Round the heel of a display figure's left shoe we want a separate cuff that rises beside the ankle. Heights are taken from the ankle's axis, 96 mm above the floor. The cuff stands on the sole's upper face, 85 mm below the axis; 50 mm behind the axis that face reaches only 28 mm from the shoe's middle line on the outer side, and 29 mm on the inner. The shoe points 3 degrees inward. Inside the cuff it reaches 60 mm behind the axis, and widens forward to 88 mm at 30 mm in front of it, both at 74 mm below. Two screws that hold the foot on, with heads 8 mm across, are reached from straight behind at 36 and 56 mm below the axis. The shin's cover, 28 mm from the middle on the inner side, tilts forward and back by 10 degrees. Nothing loads the cuff but a passing knock. One a year.

All this part does is show a shape and survive a knock, so a 2 mm skin in printed PA12 is enough. It is glued to the sole along its lower edge. At the heel's two back corners that edge misses the sole: the cuff's inner face stands up to 2 mm outside the sole's upper face, over some 35 mm on the outer side and 20 mm on the inner. So a flat web, 2 mm thick and printed in one with the skin, crosses each of these corners inside. It reaches in over the sole and gives the glue a strip at least 2 mm wide there, and stays some 2.5 mm clear of the shoe.

At the bottom it is 95 mm wide outside and reaches 64 mm back, which clears the shoe all round, by 2 mm at the back but only some 0.4 mm at the inner front edge; should print and paint take that up, the thin skin gives. The cuff narrows upward and wraps the heel from about 30 mm in front of the ankle.

The rim slants across the foot. On the inner side a flap rises to 30 mm above the axis; on the outer side the cuff ends 40 mm below it. The flap's inner face is about 35 mm from the middle, so the shin's cover tilts past it with some 7 mm to spare.

Two 8.7 mm holes in the back let the screws and their driver through, and the foot comes off without breaking the glue.

The model, in build123d:

```python
"""Heel cup left."""

import math
from build123d import *

LEFT = 1
RIGHT = -1
SIDES = {LEFT: "left", RIGHT: "right"}
ANKLE_Z = 96
SPIGOT_HOLES = (36, 56)
THIN_WALL = 2
SOLE_THICK, TOE_OUT = 11, {RIGHT: 6, LEFT: -3}
HEEL_CUP = [(SOLE_THICK, -47.5, 47.5, -90, 64, 2.5), (40, -46.5, 46.5, -90, 64, 2.5), (80, -40, 40, -80, 51, 2.6), (130, -37.5, 37.5, -70, 47, 2.6)]
CUP_RIM = {RIGHT: (0, 34), LEFT: (34, -40)}
HEEL_WEB = [(45, 22), (10, 64), (45, 64)]  # in plan, on both sides of the shoe's middle line: its slanting edge crosses the heel's back corner
FLANKS = {"side": lambda u: u, "inside": lambda u: -min(u, 0) ** 2, "outside": lambda u: max(u, 0) ** 2}
X, Y, Z = Vector(1, 0, 0), Vector(0, 1, 0), Vector(0, 0, 1)
CUT = Mode.SUBTRACT


def rod(d, at, along, length, mode=Mode.ADD):
    with Locations(Plane(at, z_dir=along)):
        Cylinder(d / 2, length, align=(Align.CENTER, Align.CENTER, Align.MIN), mode=mode)


def outline(points):
    """A sketch through corners (u, v), or (u, v, radius)."""
    with BuildSketch() as sketch:
        Polygon(*(p[:2] for p in points), align=None)
        for p in points:
            if len(p) == 3:
                fillet(sketch.vertices().sort_by_distance(p[:2])[0], p[2])
    return sketch.sketch


def curved(curve, corners):
    """A sketch with one flowing edge, closed by straight ones."""
    with BuildSketch() as sketch:
        with BuildLine():
            Spline(*curve)
            Polyline(curve[-1], *corners, curve[0])
        make_face()
    return sketch.sketch


def prism(sketch, along, limits, mode=Mode.ADD):
    """Extrudes a sketch drawn in (y, z) along X, in (x, z) along Y, or in (x, y) along Z."""
    low, high = sorted(limits) if isinstance(limits, tuple) else (-limits, limits)
    plane = Plane.YZ if along == X else Plane.XZ if along == Y else Plane.XY
    extrude(Pos(along * low) * (plane * sketch), amount=high - low, dir=along, mode=mode)


def eased(rows, step, share=1):
    """Rows at even steps, on curves through the given ones that never overshoot. step: mm, or a function of the height."""
    spans = [math.hypot(b[0] - a[0], max(abs(v - u) for u, v in zip(a[1:], b[1:]))) for a, b in zip(rows, rows[1:])]
    rates = [[(v - u) / h for u, v in zip(a, b)] for a, b, h in zip(rows, rows[1:], spans)]
    slopes = [rates[0], *([2 * p * q / (p + q) if p * q > 0 else 0 for p, q in zip(a, b)] for a, b in zip(rates, rates[1:])), rates[-1]]

    def row_at(s, k=0):
        while k < len(spans) - 1 and s > spans[k]:
            s, k = s - spans[k], k + 1
        t, h = s / spans[k], spans[k]
        return [(1 + 2 * t) * (1 - t) ** 2 * a + t * (1 - t) ** 2 * h * p + t * t * (3 - 2 * t) * b + t * t * (t - 1) * h * q
                for a, b, p, q in zip(rows[k], rows[k + 1], slopes[k], slopes[k + 1])]

    marks = [0]
    while marks[-1] < sum(spans):
        marks.append(marks[-1] + share * (step(row_at(marks[-1])[0]) if callable(step) else step))
    return [row_at(s * sum(spans) / marks[-1]) for s in marks]


def oval(share, n):
    return max(1 - abs(share) ** n, 0) ** (1 / n)


def with_shoulders(t, half, y0, y1, n, reach, thick, blend=5):
    """Not used by this part: the point at angle t on a row whose oval runs out into a round-ended shoulder on each side."""
    x = half * math.sin(t) + (max(half, reach) - half) * math.sin(t) ** 7
    ribs, arm = ((y1 - y0) / 2 * oval(x / half, n)) ** blend, (thick * oval(max(abs(x) - reach + thick, 0) / thick, 2.2)) ** blend
    return x, (y0 + y1) / 2 * (1 - min(thick / 40, 1) * min(abs(x) / half, 1) ** 2) + math.copysign((ribs + arm) ** (1 / blend), math.cos(t))


def dome(far, upward):
    """1 in the middle, and running out where far is 1: sharply below, and gently where upward is 1."""
    blend = 0.08 + 0.3 * upward
    return (blend * math.log1p(math.exp((1 - far ** 2) / blend))) ** (0.7 + 0.4 * upward)


def ring(row, swells, count, crowd):
    """Points round one row, from the back; crowd packs them closer in front."""
    z, x0, x1, y0, y1, n, *shoulders = row
    points = []
    for k in range(count):
        t = 2 * math.pi * k / count
        t += crowd * math.sin(t)
        r = (abs(math.sin(t)) ** n + abs(math.cos(t)) ** n) ** (-1 / n)
        u, v = r * math.sin(t), r * math.cos(t)
        x, y = with_shoulders(t, *row[2:]) if shoulders else ((x0 + x1 + u * (x1 - x0)) / 2, (y0 + y1 + v * (y1 - y0)) / 2)
        x += sum(s.rise * math.exp(-((y - s.at) / s.across) ** 2 - abs((z - s.z) / (s.up if z > s.z else s.down)) ** s.blunt) * FLANKS[s.toward](u) for s in swells if s.toward in FLANKS)
        shift = Vector()
        for s, side in ((s, side) for s in swells if s.toward not in FLANKS for side in (SIDES if s.at else [1])):
            off = side * x - s.at
            high = z - s.z + s.droop * off ** 2 - s.slope * off
            upward = high / (s.up if high > 0 else s.down)
            if (far := math.hypot(off / s.across * (1 + s.flare * min(max(upward, 0), 1)), upward)) < 3:
                way = Z if s.toward == "top" else Vector(side * s.splay, -1, 0) * math.sin(min(max(-v, 0) / 0.6, 1) * math.pi / 2) ** 2
                shift += way * s.rise * (math.exp(-far ** s.blunt) if s.blunt else dome(far, math.tanh(1.5 * max(upward, 0)) ** 2))
        points.append(Vector(x, y, z) + shift)
    return points


def skin(rows, swells=(), wall=0, step=16, count=24, crowd=0, shut=""):
    """A smooth solid through rows. With wall: the room inside it, which runs out past each end that isn't shut ("top", "bottom")."""
    for finer in range(20):  # a loft of a higher degree than 3 ripples: then the rows are set a little closer
        grid = [ring(row, swells, count, crowd) for row in eased(rows, step, 1 - 0.02 * finer)]
        if wall:
            last = len(grid) - 1
            grid = [[p + (line[(j + 1) % count] - line[j - 1]).cross(grid[min(i + 1, last)][j] - grid[max(i - 1, 0)][j]).normalized() * wall
                     for j, p in enumerate(line)] for i, line in enumerate(grid)]
            low, high = rows[0][0] + (wall if "bottom" in shut else -0.5), rows[-1][0] - (wall if "top" in shut else -0.5)
            grid = [[Vector(p.X, p.Y, z) for p in line] if z else line for line, z in zip(grid, [low, *[None] * (last - 1), high])]
        solid = Solid.make_loft([Wire([Edge.make_spline(line, periodic=True, parameters=list(range(count + 1)))]) for line in grid])
        if solid.faces().filter_by(GeomType.BSPLINE)[0].geom_adaptor().VDegree() <= 3:
            break
    return solid


def sided(shape, side):
    return shape if side == LEFT else shape.mirror(Plane.YZ)


def foot_skin(side, rows, swells=(), **how):
    """A solid of the foot, about the ankle, from rows whose heights count from the floor. The toe is turned out by TOE_OUT: the left one 3 degrees inward."""
    return Pos(0, 0, -ANKLE_Z) * Rot(0, 0, TOE_OUT[side]) * skin(rows, swells, **how)


def slant_rim(inside, outside):
    prism(outline([(-60, inside), (-25, inside), (25, outside), (60, outside), (60, 60), (-60, 60)]), Y, 100, CUT)


side = LEFT

with BuildPart() as room:
    add(foot_skin(side, HEEL_CUP, wall=THIN_WALL, step=14, count=28))
    for s in SIDES:  # leaves a web in each back corner, for the glue: there the skin's edge misses the sole
        prism(Rot(0, 0, TOE_OUT[side]) * outline([(s * x, y) for x, y in HEEL_WEB]), Z, (-100, SOLE_THICK + THIN_WALL - ANKLE_Z), CUT)

with BuildPart() as cup:
    add(foot_skin(side, HEEL_CUP, step=14, count=28))
    add(room.part, mode=CUT)
    prism(curved([(-30, -90), (-26, -40), (-18, 4), (0, 30), (18, 24), (34, 6), (75, -4)], [(75, 50), (-100, 50), (-100, -90)]), X, 100, CUT)  # a flap beside the ankle
    slant_rim(*CUP_RIM[side])
    for z in SPIGOT_HOLES:
        rod(8.7, (0, 20, -z), Y, 80, CUT)  # for the sole's screws

result = sided(cup.part, side)
```
